When our pool robot is lifted out, water leaves through two drains in its floor. Each drain needs a screen on the inside that holds back the dirt.

The datum is the drain's centre on the floor's upper face. The floor opening is 52 x 24 mm with 3 mm corners. A 3 mm bar divides it lengthwise, and two 3 mm bars cross it at 14 mm either side of the centre. Where they cross are 8 mm bosses with 4 mm holes. Rubber studs of 3.9 mm come up through these holes, and their 5.2 mm heads are to hold the screen down; their length will be made to suit.

The filter cloth is settled: woven polyester, 180 µm, 0.2 mm thick, cut to 56 x 28 mm with 6 mm holes round the studs. About 3 litres runs through each screen in 10 seconds, under 100 mm of water at first. Yearly need: 100,000.

The cloth is limp, so it needs a frame that grips its edge and supports it in the middle without covering the drain. I mould the frame straight onto the cloth, which the mould clamps in its parting face; there is no glue and no second clamping part. Glass-filled polypropylene keeps a thin frame flat and stands chlorinated water.

The frame is 58 x 30 mm and 2 mm thick, with a 3 mm rim. The cloth reaches 2 mm into that rim and lies flush with the upper face, on the dirt side, so the flow presses it onto the bars.

The bars and the 8 mm bosses repeat those of the floor. No opening is narrowed, and the floor's bars carry the load, about 1 N at 1 kPa. The 4 mm stud holes locate the screen, and the stud heads bear on the bosses.

The model, in build123d:

```python
"""Drain screen. Moulded under its mesh, which keeps the catch in while the robot drains.
The origin is the drain's centre on the screen's upper face, 2 mm above the floor; the screen reaches down from it to z = -2."""

from build123d import *

DRAFT = 1
DRAIN_L = 58
DRAIN_W = 30
DRAIN_R = 6
DRAIN_BAR = 3
SCREEN_T = 2
STUD_D = 4
STUD_BOSS_D = 8
STUD_PITCH = 28
MESH_T = 0.2


def drafted(sketch, z0, z1, angle=DRAFT):
    """A sketch set at z0 and extruded to z1, where it is smaller by its draft."""
    with BuildPart() as part:
        extrude(Pos(0, 0, z0) * sketch, amount=abs(z1 - z0), dir=(0, 0, z1 - z0))
        if angle:
            sides = part.faces().filter_by(lambda f: abs(f.normal_at().Z) < 0.5)
            draft(sides, Plane((0, 0, z0), z_dir=(0, 0, z1 - z0)), angle)
    return part.part


def block(w, l, z0, z1, at=(0, 0), r=0, draft=DRAFT):
    """A drafted block, w x l at z0 and smaller toward z1."""
    with BuildSketch() as plan:
        with Locations(at):
            RectangleRounded(w, l, r) if r else Rectangle(w, l)
    return drafted(plan.sketch, z0, z1, draft)


def drain_holes(z0, z1):
    """The six openings between the bars, the same as in the floor, and the holes for the rubber studs."""
    with BuildSketch() as holes:
        RectangleRounded(DRAIN_L - 2 * DRAIN_BAR, DRAIN_W - 2 * DRAIN_BAR, DRAIN_R - DRAIN_BAR)
        Rectangle(DRAIN_L, DRAIN_BAR, mode=Mode.SUBTRACT)
        with GridLocations(STUD_PITCH, 0, 2, 1):
            Rectangle(DRAIN_BAR, DRAIN_W, mode=Mode.SUBTRACT)
            Circle(STUD_BOSS_D / 2, mode=Mode.SUBTRACT)
            Circle(STUD_D / 2)
    return drafted(holes.sketch, z0, z1, 0)


def make_drain_mesh():
    with BuildPart() as mesh:
        with BuildSketch():
            RectangleRounded(DRAIN_L - 2, DRAIN_W - 2, DRAIN_R - 1)
            with GridLocations(STUD_PITCH, 0, 2, 1):
                Circle(STUD_D / 2 + 1, mode=Mode.SUBTRACT)
        extrude(amount=-MESH_T)
    return mesh.part


with BuildPart() as screen:
    add(block(DRAIN_L, DRAIN_W, 0, -SCREEN_T, r=DRAIN_R))
    add([drain_holes(1, -SCREEN_T - 1), make_drain_mesh()], mode=Mode.SUBTRACT)

result = screen.part
```
